- Holds a wrist-driven prosthetic hand to the forearm and anchors its five finger cords, which leave the palm 17 mm above the wrist axis.
- Datum: x forward, z up, y from the mid-plane. The wrist axis crosses at x 0.75, z -1.3 mm, and the palm turns 65° about it.
- Palm, each side: a round seat of 7.4 mm diameter on that axis, open to the rear, from y 28.5 to 31.3.
- Rubber hinge, each side: 5 mm wide, centred at y 33.9. Its barbed foot (4 mm thick, 5.2 over the barbs, 10.2 long) starts 4 mm behind the axis, points back and 10° down, and is glued.
- Forearm: up to 56 x 40 mm, with 3 mm foam above.
- Five cord pins, 5 mm square and 30 long, each drawn back at least 12 mm by a 2.5 x 25 mm pan-head screw.
- Strap: 25 x 1.2 mm.
- Loads: cords 340 N together, each seat 180 N, strap 100 N.
- Limits: 105 mm behind the axis, 85 mm wide.
- 50 a year, each scaled to its wearer.

Every gauntlet has another size, so I print it in PLA, and solid because of the cord load. It stands on its rear face, which keeps the five pin slides upright and open. The price is that the arms bend across their layers, so the first one gets a proof load.

Two arms, 5.5 mm thick and 16 high, stand 60 mm apart and close to 57 at the bosses. From each boss a nose of 7 mm diameter and 2.6 width reaches into the palm's seat: 180 / (7 × 2.6) = 9.9 MPa. The hinge's slot lies just outside it.

The pins lie side by side in a block over the arch. Slides of 5.5 mm at 6.5 pitch leave 1 mm between them. They are 24 mm long in the block, so a pin can move from 6 to 21 mm out. The screw heads bear on a 3 mm rear wall. A slot of 38 x 3.5 mm in each arm takes the strap and lets it shift along the forearm.

The model, in build123d:

```python
"""Gauntlet. Two arms and a bridge over the forearm, with the tensioner block on it."""

import math
from collections import namedtuple
from build123d import *

WRIST_COCK = 30  # at rest the hand is bent back against the forearm
EDGE_R, SKIN_R = 1.2, 0.8  # outer edges, and those that lie against the wearer
Hinge = namedtuple("Hinge", "bead web width reach lift free feet")
WRIST_HINGE = Hinge(None, 4, 5, None, None, 4, (-1, 1))  # 150 N mm/rad: it ties the bosses together and springs back; the pivot beside it bears the cords' pull
SLIT_FLARE = 22
HINGE_PLAY, GLUE_LINE = 0.2, 0.1  # room at each side of a hinge, and of one that is glued
FOOT_T, FOOT_NOSE, FOOT_BARB, FOOT_PLAY = 4, 2.8, 0.6, 0.1
FOOT_NECK, FOOT_PITCH, FOOT_RAMP, FOOT_L = 2.2, 3.5, 3, 10.2  # from the web's end: to the first barb, on to the second, a ramp, the whole
WRIST_INNER, BOSS_OUTER, BOSS_D, BOSS_R = 28.5, 37.5, 17, 3
BOSS_LIP = 1.4  # beside a hinge the boss's outer wall ends this far inside its rim, where it is still a bead thick
PIVOT_Z, PIVOT_SLANT = -1.5, 20  # the web of the wrist hinges lies under the line of the bosses
NOSE_D, NOSE_W, NOSE_BLEND, NOSE_PLAY = 7, 2.6, 1.5, 0.2
WRIST_HINGE_Y = WRIST_INNER + NOSE_W + NOSE_PLAY + GLUE_LINE + WRIST_HINGE.width / 2
ARM_BOSS_X = -9.5
ARM_INNER, ARM_OUTER = 30, 35.5  # behind the bosses it is wider inside, as the forearm is
ARM_Z, ARM_H, ARM_END = 1.5, 16, -10.5
ARM_CROWN, ARM_CROWN_R, ARM_BLEND = 11, 6, 6  # an arm's back rolls over into the shoulder
REAR_X, BRIDGE_X, HEEL_X = -89, -62, -66
REAR_KNEE, REAR_R, HEEL_R, BRIDGE_R = 19, 2, 3, 19
ARCH_TOP, ARCH_R = 17.5, 13
SHOULDER_W, SHOULDER_TOP = 66, 21.5
SLOT_FROM, SLOT_TO, SLOT_H = -66, -28, 3.5
BLOCK_W, BLOCK_TOP, BLOCK_R, BLOCK_BLEND = 35, 31, 2.5, 3.5
PIN, PIN_L, PIN_PITCH, PIN_Z, PIN_PLAY = 5, 30, 6.5, 24, 0.25
PIN_OUT = {"Thumb": 12.5, "Index": 18.5, "Middle": 11, "Ring": 18.5, "Little": 16.5}  # as each tensioner is set
BLOCK_REAR_WALL = 3  # the screw heads bear on it
SCREW_HOLE = 2.9
THROUGH = 30  # half the length of a cut across a joint, unless another is given
ARM_IN_HAND = Rot(0, WRIST_COCK, 0)
WRIST = Pos(0, 0, PIVOT_Z) * Rot(0, PIVOT_SLANT, 0)  # the wrist axis in the palm's frame
WRIST_IN_ARM = ARM_IN_HAND.inverse() * WRIST


def at(place, x=0, y=0, z=0):
    return (place * Pos(x, y, z)).position


def side_of(place):
    """The plane in which a joint or segment is seen from the side."""
    return Plane(place * Location(Plane.XZ))


def foot(hinge, way, play=0):
    """The outline of a hinge's foot ahead of the joint (way 1) or behind it, or with play that of its slot."""
    side = [(0, FOOT_T / 2)]
    for barb in (FOOT_NECK - play, FOOT_NECK + FOOT_PITCH - play):
        side += [(barb, FOOT_T / 2), (barb, FOOT_T / 2 + FOOT_BARB), (barb + FOOT_RAMP, FOOT_T / 2)]
    side = [(way * (hinge.free + x), z + play) for x, z in side + [(FOOT_L, FOOT_NOSE / 2)]]
    return (side + [(x, -z) for x, z in reversed(side)])[::-way]


def flare(hinge, way, play, both=True):
    """The mouth of a slit, which lets the web bend in an arc: on the underside, or above and below."""
    lip, wide = (hinge.web + play) / 2, (hinge.web + play) / 2 + 2 * hinge.free * math.tan(math.radians(SLIT_FLARE))
    return [(way * hinge.free, lip * both), (way * hinge.free, -lip), (-way * hinge.free, -wide), (-way * hinge.free, wide * both)]


def foot_slot(place, hinge, way=-1, play=HINGE_PLAY):
    """The blind slot for a foot. Its mouth is flared, as a lead-in and for the web to bend."""
    half = hinge.width / 2 + play
    with BuildPart() as slot:
        add(across(Pos(), foot(hinge, way, FOOT_PLAY), half))
        add(across(Pos(), flare(hinge._replace(web=FOOT_T), way, 2 * FOOT_PLAY), half))
    return place * slot.part


def across(place, outline, half=THROUGH):
    """A side outline, drawn right across a joint."""
    start = side_of(place * Pos(0, half, 0))
    return Solid.extrude(start * Face(Wire.make_polygon(outline)), start.z_dir * 2 * half)


def wrist_slots(place, way, x, z):
    """The slots for the wrist hinges' feet, in both bosses of the palm (way 1) or of the gauntlet."""
    with BuildPart() as slots:
        add(across(place * Pos(0, BOSS_OUTER, 0), flare(WRIST_HINGE, way, 2 * FOOT_PLAY), BOSS_R))
        with Locations((x, BOSS_OUTER, z)):
            Cylinder(BOSS_D / 2 - BOSS_LIP, BOSS_D, rotation=(90, 0, 0), mode=Mode.SUBTRACT)
        add(foot_slot(place * Pos(0, WRIST_HINGE_Y, 0), WRIST_HINGE, way, GLUE_LINE))
        mirror(about=Plane.XZ)
    return slots.part


def wrist_noses():
    """The gauntlet's halves of the pivots, each on a neck from its boss."""
    pivot = at(WRIST_IN_ARM)
    with BuildPart() as noses:
        with BuildSketch(Plane.XZ.offset(WRIST_INNER)):
            with Locations((ARM_BOSS_X, 0)):
                Circle(BOSS_D / 2)
            with Locations((pivot.X, pivot.Z)):
                Circle(NOSE_D / 2)
            fillet(vertices().sort_by(Axis.X)[:2], NOSE_BLEND)
        extrude(amount=NOSE_W)
        mirror(about=Plane.XZ)
    return noses.part


def wrist_bosses(x, z):
    with BuildPart() as bosses:
        with BuildSketch(Plane.XZ.offset(WRIST_INNER)):
            with Locations((x, z)):
                Circle(BOSS_D / 2)
        extrude(amount=BOSS_OUTER - WRIST_INNER)
        fillet(bosses.edges().filter_by(GeomType.CIRCLE).sort_by(Axis.Y)[0], BOSS_R)
        mirror(about=Plane.XZ)
    return bosses.part


def tier(width, top, radius):
    """A rectangle with round upper corners, seen from behind."""
    with BuildSketch() as sketch:
        with Locations((0, top)):
            Rectangle(width, top + ARM_H, align=(Align.CENTER, Align.MAX))
        fillet(vertices().group_by(Axis.Y)[-1], radius)
    return sketch.sketch


def arch(inset=0):
    """The room for the forearm."""
    return tier(2 * (ARM_INNER - inset), ARCH_TOP - inset, ARCH_R - inset)


def pin_y(name):
    return (list(PIN_OUT).index(name) - 2) * PIN_PITCH


low, high = ARM_Z - ARM_H / 2, ARM_Z + ARM_H / 2
with BuildPart() as gauntlet:
    with BuildSketch(Plane.YZ.offset(REAR_X - 1)):
        add(tier(2 * ARM_OUTER, ARM_CROWN, ARM_CROWN_R))
        add(tier(SHOULDER_W, SHOULDER_TOP, (SHOULDER_W - BLOCK_W) / 2))
        add(tier(BLOCK_W, BLOCK_TOP, BLOCK_R))
        fillet([v for v in vertices() if math.isclose(abs(v.X), BLOCK_W / 2) and v.Y < PIN_Z], BLOCK_BLEND)
        fillet([v for v in vertices() if ARM_CROWN - ARM_CROWN_R < v.Y < ARM_CROWN and abs(v.X) < ARM_OUTER], ARM_BLEND)
    extrude(amount=1 - REAR_X)
    with BuildSketch(Plane.XZ):
        with BuildLine():
            FilletPolyline((ARM_END, low), (HEEL_X, low), (REAR_X, REAR_KNEE), (REAR_X, 2 * BLOCK_TOP), (BRIDGE_X, 2 * BLOCK_TOP), (BRIDGE_X, high), (ARM_END, high),
                           radius=(HEEL_R, REAR_R, EDGE_R, EDGE_R, BRIDGE_R))
            ThreePointArc((ARM_END, high), (ARM_END + ARM_H / 2, ARM_Z), (ARM_END, low))
        make_face()
    extrude(amount=BOSS_OUTER, both=True, mode=Mode.INTERSECT)
    fillet(gauntlet.edges().filter_by(Axis.Y).group_by(Axis.Z)[-1], EDGE_R)
    extrude(Plane.YZ * arch(), amount=REAR_X, mode=Mode.SUBTRACT)
    fillet([e for e in gauntlet.edges().filter_by(Axis.Y) if math.isclose(e.center().Z, ARCH_TOP)], SKIN_R)
    with BuildSketch(Plane.XZ):
        with Locations(((SLOT_FROM + SLOT_TO) / 2, ARM_Z)):
            SlotOverall(SLOT_TO - SLOT_FROM, SLOT_H)
    extrude(amount=BOSS_OUTER, both=True, mode=Mode.SUBTRACT)
    fillet([e for e in gauntlet.edges(Select.LAST) if math.isclose((e @ 0).Y, (e @ 1).Y)], SKIN_R)
    add(wrist_bosses(ARM_BOSS_X, 0))
    add(wrist_noses())
    add(wrist_slots(WRIST_IN_ARM, -1, ARM_BOSS_X, 0), mode=Mode.SUBTRACT)
    with BuildSketch(Plane.YZ.offset(REAR_X + BLOCK_REAR_WALL)):
        with Locations(*[(pin_y(name), PIN_Z) for name in PIN_OUT]):
            Rectangle(PIN + 2 * PIN_PLAY, PIN + 2 * PIN_PLAY)
    extrude(amount=PIN_L, mode=Mode.SUBTRACT)
    with BuildSketch(Plane.YZ.offset(REAR_X)):
        with Locations(*[(pin_y(name), PIN_Z) for name in PIN_OUT]):
            Circle(SCREW_HOLE / 2)
    extrude(amount=BLOCK_REAR_WALL, mode=Mode.SUBTRACT)

result = gauntlet.part
```
